The left arm of a toy robot hangs from this part, which swings with it about the shoulder axis and lets it lift sideways. Take the shoulder axis, where it meets the part's flat inner side, as datum. There a hub in the body has a hexagonal socket 7.06 mm across flats and 6 mm deep, and a 2.6 mm tapping screw on its axis. The arm lifts on a steel pin, 3 x 23 mm and knurled at one end, 14 mm outward and 1.2 mm below. Its barrel is 16.6 mm wide and 10.4 mm across; at each end a cup 9 mm across, 1 mm proud, holds a rubber ring of 1.5 mm cord that must be squeezed to 1.2 mm for friction. Below the barrel the arm is equally wide; when it hangs straight, 6 mm below the pin's axis, its outer side, whose edges are rounded to 1.8 mm, stands 5.8 mm from that axis and a heel on its inner side 6.25 mm. The arm has to stop at 7 and at 112 degrees from hanging. It asks 0.02 N m when loaded, and children will force it. 150,000 a year.

The arm needs a fork with two cheeks, and a domed cap gives one that also hides the joint. I mould it in ABS with 2 mm walls and 2.8 mm cheeks, open below and outward so that the arm can rise. At the cheeks' outer corners, where the room for the cups cuts into the rounding, the wall thins to about 1 mm.

The cheeks' inner faces stand 9.5 mm from the middle, which squeezes each ring by a fifth. Ramps 2.5 mm long at the fork's mouth compress the rings as the arm is pushed in, and ribs inside stop its cups on the pin's axis, so the pin finds its holes. The pin enters from behind; its hole ends before the front face, which stays whole.

The stops need no extra pieces. Two inner ribs catch the hanging arm at 7 degrees, and the window's upper edge catches it at 112. On the flat side a hexagon 7 mm across flats and 6 mm long keys into the hub, with a 2.1 mm pilot for the screw. One slide forms that side and another the pin's hole.

CAD program (build123d, mm):

```python
"""Left shoulder cap."""

import math
from bisect import bisect
from functools import cache
from itertools import accumulate
from build123d import *

PIN_DRAFT = 0.6  # on ribs, bosses and bores
PLAY = 0.2  # between mouldings that move on each other
PILOT = {2.2: 1.8, 2.6: 2.1}
CAP = [(-7.5, 21, 12.5), (1, 20.8, 12.3)]  # z, reach from the torso, half depth
CAP_DOME = (0, 15.8, 2.8)
CAP_FULL, CAP_WALL, CAP_WINDOW_TOP, CAP_WINDOW_R, CAP_EDGE = 5, 2, 7.5, 2.5, 1.2
LIFT_X, LIFT_Z = 14, -1.2  # the lift pin in the cap
LIFT_PIN = (3, 23)
LIFT_PIN_Y = -11
LIFT_RING_D, RING_CUP = 4, (9, 1)  # each friction ring is captive in a cup on the upper arm: diameter, depth
FORK_LEAD, SADDLE_X = (2.5, 15), 2.6  # ramps at the fork's mouth: length, angle; ribs that stop the cups on the pin's axis
ARM_W = 16.6
ARM_WALL = 1.6
BARREL_D = 10.4
RIB_T = 1
CORD = 1.5
RING_GAP = 1.2
CAP_HEX_AF, CAP_HEX_L = 7, 6


def slope(degrees):
    return math.tan(math.radians(degrees))


def polar(radius, degrees):
    return radius * math.cos(math.radians(degrees)), radius * math.sin(math.radians(degrees))


def blend(rows, z):
    """The sizes at height z on the smooth curve through rows of (z, sizes)."""
    z = min(max(z, rows[0][0]), rows[-1][0])
    weights = [math.prod((z - other[0]) / (row[0] - other[0]) for other in rows if other is not row) for row in rows]
    return [sum(w * row[k] for w, row in zip(weights, rows)) for k in range(1, len(rows[0]))]


def dome(z, start, tip, full, inset=0):
    """How much of its size a body keeps at z, where it closes from start to tip."""
    t = (z - start) / (tip - inset * math.copysign(1, tip - start) - start)
    return (1 - min(max(t, 0), 1) ** full) ** (1 / full)


def stations(size, z0, z1, count):
    """Heights at even steps along a body's flank."""
    fine = [z0 + (z1 - z0) * (1 - math.cos(math.pi * k / 600)) / 2 for k in range(601)]
    rows = [size(z) for z in fine]
    run = [0, *accumulate(math.hypot(b - a, max(abs(q - p) for p, q in zip(u, v))) for a, b, u, v in zip(fine, fine[1:], rows, rows[1:]))]
    return [z0, *(fine[bisect(run, run[-1] * k / count)] for k in range(1, count)), z1]


def squircle(degrees, full):
    """A point of the unit outline between a circle (2) and a square."""
    c, s = polar(1, degrees)
    r = (abs(c) ** full + abs(s) ** full) ** (-1 / full)
    return r * c, r * s


def full_loft(size, z0, z1, full, count=14, seam=90):
    """A whole body; size(z) gives x0, x1, y0, y1, and full the fullness at -y and +y."""
    sections = []
    for z in stations(size, z0, z1, count):
        x0, x1, y0, y1 = size(z)
        unit = [squircle(a, full[math.sin(math.radians(a)) > 0]) for a in (seam + 360 * k / 32 for k in range(32))]
        points = [((x0 + x1 + u * (x1 - x0)) / 2, (y0 + y1 + v * (y1 - y0)) / 2, z) for u, v in unit]
        sections.append(Wire([Edge.make_spline(points, periodic=True, parameters=list(range(33)))]))
    return Solid.make_loft(sections)


def rod(start, end, d, draft=0):
    """A boss, pin or hole: d across at start, widening toward end by draft (narrowing, if it is negative)."""
    way = Vector(end) - Vector(start)
    if draft:
        return Solid.make_cone(d / 2, d / 2 + way.length * slope(draft), way.length, Plane(start, z_dir=way))
    return Solid.make_cylinder(d / 2, way.length, Plane(start, z_dir=way))


def pad(start, end, wide, high, draft=PIN_DRAFT, corner=0):
    """A rib, pad or pocket along an axis: wide x high at start (x before y before z), widening toward end by draft."""
    way = Vector(end) - Vector(start)
    plane = Plane(end, x_dir=(0, 1, 0) if abs(way.X) > 1e-6 else (1, 0, 0), z_dir=-way)
    more = way.length * slope(draft)
    with BuildPart() as solid:
        with BuildSketch(plane):
            if corner:
                RectangleRounded(wide + 2 * more, high + 2 * more, corner + more)
            else:
                Rectangle(wide + 2 * more, high + 2 * more)
        extrude(amount=way.length, taper=draft)
    return solid.part


def both_sides(half):
    """An outline that is symmetric about its second axis, from its right half."""
    return [*half, *((-u, v) for u, v in half[::-1] if u)]


def prism(plane, points, amount, taper=0, corner=0):
    """An outline drawn out along its plane's normal."""
    with BuildPart() as solid:
        with BuildSketch(plane) as outline:
            with BuildLine():
                Polyline(*points, close=True)
            make_face()
            if corner:
                fillet(outline.vertices(), corner)
        extrude(amount=amount, dir=plane.z_dir, taper=taper)
    return solid.part


def along(at, way, distance):
    return Vector(at) + Vector(way) * distance


def pilot(at, way, depth, screw):
    """The cored hole in a boss, with its lead-in."""
    with BuildPart() as hole:
        add(rod(along(at, way, -0.1), along(at, way, depth), PILOT[screw], -PIN_DRAFT))
        add(rod(along(at, way, 0.3), along(at, way, -0.15), PILOT[screw] - 0.1, 35))
    return hole.part


def turned(points, corner=0):
    """An outline of (radius, z) turned about z."""
    with BuildPart() as solid:
        with BuildSketch(Plane.XZ) as outline:
            with BuildLine():
                Polyline(*points, close=True)
            make_face()
            if corner:
                fillet([v for v in outline.vertices() if v.X > 0.01], corner)
        revolve(axis=Axis.Z)
    return solid.part


def hexagon(start, end, flats, draft=0):
    """A hexagon of that width at start, which narrows toward end by draft."""
    way = Vector(end) - Vector(start)
    with BuildPart() as solid:
        with BuildSketch(Plane(start, x_dir=(0, 1, 0) if abs(way.X) > 1e-6 else (1, 0, 0), z_dir=way)):
            RegularPolygon(flats / 2, 6, major_radius=False)
        extrude(amount=way.length, taper=draft)
    return solid.part


X = Vector(1, 0, 0)
Y = Vector(0, 1, 0)


@cache
def cap_skin(inset=0):
    def size(z):
        reach, deep = blend(CAP, z)
        keep = dome(z, *CAP_DOME, inset)
        return -8, 2 + (reach - inset - 2) * keep, (inset - deep) * keep ** 0.6, (deep - inset) * keep ** 0.6

    whole = full_loft(size, CAP[0][0] - inset, CAP_DOME[1] - inset - 0.02, (CAP_FULL, CAP_FULL), 14, 180)
    with BuildPart() as skin:
        add(whole.split(Plane((inset, 0, 0), z_dir=(1, 0, -slope(PIN_DRAFT) * bool(inset)))))
        if not inset:
            fillet(skin.faces().sort_by(Axis.Z)[0].edges().filter_by(GeomType.BSPLINE), CAP_EDGE)
    return skin.part


CHEEK = ARM_W / 2 + RING_GAP  # inner faces of the cap's cheeks


def cap_window():
    low, half = CAP[0][0] - 6, ARM_W / 2 + PLAY
    return prism(Plane.YZ.offset(LIFT_X), both_sides([(half, CAP_WINDOW_TOP), (half + (CAP_WINDOW_TOP - low) * slope(PIN_DRAFT), low)]), 14, corner=CAP_WINDOW_R)


def cap_pin_hole():
    r, mouth = LIFT_PIN[0] / 2 + 0.01, CAP[1][2] - 0.6
    return Location(Plane((LIFT_X, 0, LIFT_Z), z_dir=Y)) * turned([(0, LIFT_PIN_Y), (r, LIFT_PIN_Y), (r, mouth), (r + 0.5, mouth + 1), (r + 0.5, 30), (0, 30)])


def fork_mouth():
    """Ramps that squeeze the friction rings as the arm goes in."""
    long, angle = FORK_LEAD
    return pad((LIFT_X, 0, CAP[0][0] + long), (LIFT_X, 0, CAP[0][0] - 1), LIFT_RING_D + 2 * CORD, 2 * CHEEK - 0.1, angle)


@cache
def make_left_shoulder_cap():
    low, stop = CAP[0][0] - 3, LIFT_X - BARREL_D / 2 - 0.3
    with BuildPart() as room:
        add(cap_skin(CAP_WALL) & pad((10, 0, CAP_DOME[1]), (10, 0, low), 30, 2 * CHEEK - 0.35))
        add(pad((LIFT_X, 0, LIFT_Z + 4.8), (LIFT_X, 0, low), 9.4, 2 * CHEEK - 0.1))  # for the friction rings
        add(fork_mouth())
        for x in (LIFT_X - SADDLE_X, LIFT_X + SADDLE_X):  # ribs that stop the cups on the pin's axis
            for y in (CHEEK, -CHEEK):
                add(pad((x, y, LIFT_Z), (x, y, CAP_DOME[1]), RIB_T, 2 * RING_CUP[1] - 0.4) - rod((LIFT_X, -2 * CHEEK, LIFT_Z), (LIFT_X, 2 * CHEEK, LIFT_Z), RING_CUP[0] + PLAY), mode=Mode.SUBTRACT)
        add(cap_window())
        for y in (1.2 - ARM_W / 2, ARM_W / 2 - 1.2):  # ribs that stop the hanging arm
            add(pad((stop / 2, y, low), (stop / 2, y, CAP_DOME[1]), stop, ARM_WALL), mode=Mode.SUBTRACT)
    with BuildPart() as cap:
        add(cap_skin())
        add(room.part, mode=Mode.SUBTRACT)
        add(hexagon((0, 0, 0), (-CAP_HEX_L, 0, 0), CAP_HEX_AF, PIN_DRAFT))  # keys the hub
        add(pilot((-CAP_HEX_L, 0, 0), X, CAP_HEX_L + 1, 2.6), mode=Mode.SUBTRACT)
        add(cap_pin_hole(), mode=Mode.SUBTRACT)  # from behind
    return cap.part


result = make_left_shoulder_cap()
```
